This bracket carries one end of a solar wing that sticks out 680 mm from a rover's side. The datum is the line where the body's side meets the wing's underside, which falls 1° outward. Inboard of it, flat against the body's end wall, wait four M4 nuts, 15 and 85 mm in and 38 and 67 mm below. The wing lies on the bracket through foam tape, 12 mm wide and 1 mm thick, and its share of the weight is 7 N at 340 mm out. The wing ends flush with the end wall's outer face, and a trim 1 mm thick clasps its edge there and laps its underside by 3.5 mm, beside the tape. The wing should come off with ordinary tools from outside, and 4 of this hand are needed each year.

The end wall and the bracket can share one plane, so the bracket simply laps the wall by 95 mm. Its screws then take the wing's moment in shear and do not pull on thin sheet. About their centre the weight makes 7 N x 390 mm = 2.7 N m, or 18 N on each screw, plus about 2 N of direct load.

I cut it by laser from 1 mm 5052-H32 and fold it. The lap, at least 46 mm high, sees no more than 2,700 / (46² / 6) = 8 MPa. Outside the wall the bracket is 75 mm deep at the root and 72 mm at 150 mm, then tapers to 16 mm at 360 mm, as the moment falls outward.

A 20 mm flange on top follows the 1° slope and gives the 12 mm tape a full bed. It lies 1 mm under the wing, the tape's thickness. Flanges of 10 mm along the lower edge keep the web from buckling. Four 4.5 mm holes take the screws from outside.

CAD program (OpenSCAD, mm):

```openscad
// Wing rib. x runs out from the side wall, y up; the origin is under the wing's root, and the flanges fold in under the wing.

$fn = 96;

CLEAR = 4.5;  // M4
WING_Z = 564;
WING_DROOP = 1;
TRIM_T = 1;
RIB_L = 360;
RIB_H = 76;
RIB_KNEE = 150;
RIB_TIP = 16;
RIB_T = 1;
RIB_LAP = 95;
RIB_TOP = 20;
RIB_LIP = 10;
RIB_LIP_START = 12;
RIB_CORNER = 5;
// from the side wall, and above ground; the tape is as thick as the trim's lip
RIB_SCREWS = [[15, 85], [497, 526]];
RIB_TAPE = [12, TRIM_T];
RIB_SLOPE = [cos(WING_DROOP), -sin(WING_DROOP)];
RIB_UP = [sin(WING_DROOP), cos(WING_DROOP)];
RIB_ROOT = RIB_SLOPE * 4 * RIB_T - RIB_UP * (RIB_TAPE[1] + 2 * RIB_T);
RIB_END = RIB_SLOPE * RIB_L - RIB_UP * (RIB_TAPE[1] + 2 * RIB_T);
low = 2 * RIB_T - RIB_H;
RIB_BELLY = [[RIB_LIP_START, low], [RIB_KNEE, low], RIB_END - RIB_UP * (RIB_TIP - 4 * RIB_T)];
eps = 0.01;

// A square bend of inside radius t, with its leg.
module fold_section(leg, t) {
    polygon([
        [-eps, 0],
        for (a = [-90 : 3.75 : 0]) [2 * t * cos(a), 2 * t + 2 * t * sin(a)],
        [2 * t, leg],
        [t, leg],
        for (a = [0 : -3.75 : -90]) [t * cos(a), 2 * t + t * sin(a)],
        [-eps, t]
    ]);
}

// A flange centred on the edge from a to b, out to the right of it and folded down.
module fold(a, b, leg, length, t) {
    along = b - a;
    mid = (a + b) / 2;
    translate([mid.x, mid.y, t])
        rotate([-90, 0, atan2(along.y, along.x) - 90])
            linear_extrude(length, center = true)
                fold_section(leg, t);
}

module web() {
    right = [RIB_BELLY[1], RIB_BELLY[2], RIB_END, RIB_ROOT];
    // only the corners of the lap are rounded
    hull() {
        offset(r = RIB_CORNER) offset(delta = -RIB_CORNER)
            polygon(concat(right, [
                [-RIB_LAP, RIB_SCREWS[1][1] - WING_Z + 10],
                [-RIB_LAP, low]
            ]));
        polygon(right);
    }
}

module rib() {
    difference() {
        union() {
            linear_extrude(RIB_T) web();
            for (i = [0, 1])
                fold(RIB_BELLY[i], RIB_BELLY[i + 1], RIB_LIP,
                     norm(RIB_BELLY[i + 1] - RIB_BELLY[i]) - 8 * RIB_T, RIB_T);
            fold(RIB_END, RIB_ROOT, RIB_TOP, norm(RIB_END - RIB_ROOT), RIB_T);
        }
        for (back = RIB_SCREWS[0], z = RIB_SCREWS[1])
            translate([-back, z - WING_Z, -eps])
                cylinder(d = CLEAR, h = RIB_T + 2 * eps);
    }
}

rib();
```
